The vertical carriage of a probe positioner hangs on this nut. The datum is the lead screw's axis at the nut's upper end, where a spring seats.

The screw is M5 x 0.4, left-hand. The nut's lower end, 10 mm further down, meets the travel stop. The carriage has a groove 7.44 mm wide, centred on the axis, with its roof 10 mm out from it. M2 screws come through that roof 2.8 mm above and 2.4 mm below the datum. They reach 3.5 mm into the nut. On the other side the nut runs in a fixed channel 8 mm wide, whose floor is 4 mm from the axis.

Above the nut, a 17 N spring, 14 mm long when free and 7 mm fitted, pushes off a second nut, 7.4 mm square and 5 mm long. That one must slide but not turn. The axial load in use is up to about 38 N. Thin grease; 300 a year.

A stainless screw wants a bronze nut, so this is phosphor bronze, milled and tapped.

The body is 7.4 mm wide and 10 mm long. In the 7.44 mm groove it has 0.04 mm of play, so the groove squares it to the screw; I hold each flank to ±0.01 mm. It reaches 3.7 mm past the axis and clears the channel by 0.3 mm on the floor and on each side.

The second nut needs something to stop it turning. I let the part of the body next to the groove's roof run on upward as a key, 15 mm long, with its underside 3.75 mm from the axis. That is 0.05 mm clear of the square nut's flat. At 15 mm it is longer than the free spring, so the second nut is already on the key before the spring begins to press. The key's end is chamfered to help it on.

Two M2 threads enter from the roof side, one in the body and one in the key.

The model, in build123d:

```python
"""Z drive nut. The brief's datum lies at (-2.5, 2.4, 2); x points down, and z toward the groove's roof. The backlash nut is the brief's second nut."""

from dataclasses import dataclass
from build123d import *

GAP = 0.6  # between a bed and its carriage; the inner ways stand on a pad of this height
WAY_GAP = 1
PRELOAD_ROOM = 0.3  # behind the outer way that the preload screws set, so that it can be backed off
LEAD_D = 5
BLOCK_SCREW_PITCH = 20.4
NUT_W, NUT_L, NUT_CLEAR, NUT_PLAY = 7.4, 10, 0.3, 0.05
NUT_KEY_W = 3
Z_NUT_SCREW_HOLD = 3.5
NUT_TOP = 12
Z_NUT_AT = 2.5
Z_NUT_SCREWS = (-5.3, -0.1)
NUT_KEY_L, NUT_KEY_LEAD_IN = 15, 0.8  # the backlash nut is on its key before its spring begins to press
SCREWS = {2: (0.4, 2.4, 4.2, 3.8, 1.5), 2.5: (0.45, 2.9, 5, 4.5, 2), 3: (0.5, 3.4, 6, 5.5, 2.5), 4: (0.7, 4.5, 7.5, 7, 3)}
DOWN = (0, 0, -1)
HANGING = (Align.CENTER, Align.CENTER, Align.MAX)


def facing(point, outward, x_dir=None):
    """A place on a face, with its z pointing out of the work."""
    return Plane(origin=point, x_dir=x_dir, z_dir=outward).location


def lifted(z):
    return Pos(0, 0, z)


def about(size, middle=0):
    return middle - size / 2, middle + size / 2


@dataclass(frozen=True)
class Section:
    """The cross-section of a slide: y across it, z up from its bed."""
    way_face: float  # the grooved face of the inner ways
    way_w: float
    way_h: float
    way_screw: float
    way_holes: float  # from the grooved face
    land_h: float
    channel_floor: float
    ceiling: float
    lead_y: float
    lead_z: float
    nut_w: float  # with the key, if that lies beside the backlash nut
    block_y: float
    block_w: float
    block_z: tuple
    block_screw: tuple

    @property
    def vee_z(self):
        return GAP + self.way_h / 2

    @property
    def way_top(self):
        return GAP + self.way_h

    @property
    def pocket(self):
        return self.way_face + WAY_GAP + self.way_w

    @property
    def way_seats(self):
        return -self.pocket, self.pocket + PRELOAD_ROOM

    @property
    def nut_y(self):
        return self.lead_y - (self.nut_w - NUT_W) / 2

    @property
    def channel_w(self):
        return self.nut_w + 2 * NUT_CLEAR


WIDE = Section(way_face=18.8, way_w=8, way_h=8, way_screw=2.5, way_holes=4, land_h=4, channel_floor=0.6, ceiling=11,
               lead_y=6, lead_z=4.6, nut_w=NUT_W + NUT_KEY_W, block_y=0, block_w=38, block_z=(-5, 13.1), block_screw=(BLOCK_SCREW_PITCH / 2, -1.7))
NARROW = Section(way_face=13.7, way_w=6.5, way_h=6, way_screw=2, way_holes=3.3, land_h=2.5, channel_floor=-2, ceiling=7.3,
                 lead_y=2.4, lead_z=2, nut_w=NUT_W, block_y=2.4, block_w=32, block_z=(-6.8, 11.8), block_screw=(BLOCK_SCREW_PITCH / 2, -3))
Z_NUT_HOLES = [Pos(x, NARROW.lead_y, NUT_TOP) for x in Z_NUT_SCREWS]


def on_lead(section, out):
    """A place on the lead screw's axis at x = -out, with its z pointing to -x."""
    return facing((-out, section.lead_y, section.lead_z), (-1, 0, 0), DOWN if section is WIDE else (0, 1, 0))


def slab(x, y, z, at=Location(), mode=Mode.ADD):
    """A box between two values on each axis."""
    with Locations(at * Pos(sum(x) / 2, sum(y) / 2, sum(z) / 2)):
        Box(*(abs(b - a) for a, b in (x, y, z)), mode=mode)


def bore(place, d, depth):
    with Locations(place):
        Cylinder(d / 2, depth, align=HANGING, mode=Mode.SUBTRACT)


def drill(place, d, depth):
    bore(place, d, depth)
    with Locations(place * lifted(-depth)):
        Cone(0, d / 2, 0.3 * d, align=HANGING, mode=Mode.SUBTRACT)


def tap_depths(d, hold):
    """Thread and core hole for a screw that enters by hold."""
    pitch = SCREWS[d][0]
    return hold + 1.5 * pitch, hold + 3.5 * pitch


def tap(place, d, hold):
    thread_depth, core_depth = tap_depths(d, hold)
    bore(place, d, thread_depth)
    drill(place, d - SCREWS[d][0], core_depth)


low, face, across = NARROW.lead_z - NUT_W / 2, Z_NUT_AT - NUT_L / 2, about(NUT_W, NARROW.lead_y)
with BuildPart() as nut:
    slab(about(NUT_L, Z_NUT_AT), across, (low, NUT_TOP))
    slab((face - NUT_KEY_L, face), across, (low + NUT_W + NUT_PLAY, NUT_TOP))  # keeps the backlash nut from turning
    chamfer(nut.edges().group_by(Axis.X)[0].sort_by(Axis.Z)[0], NUT_KEY_LEAD_IN)
    bore(on_lead(NARROW, -face), LEAD_D, NUT_L)
    for hole in Z_NUT_HOLES:
        tap(hole, 2, Z_NUT_SCREW_HOLD)

result = nut.part
```
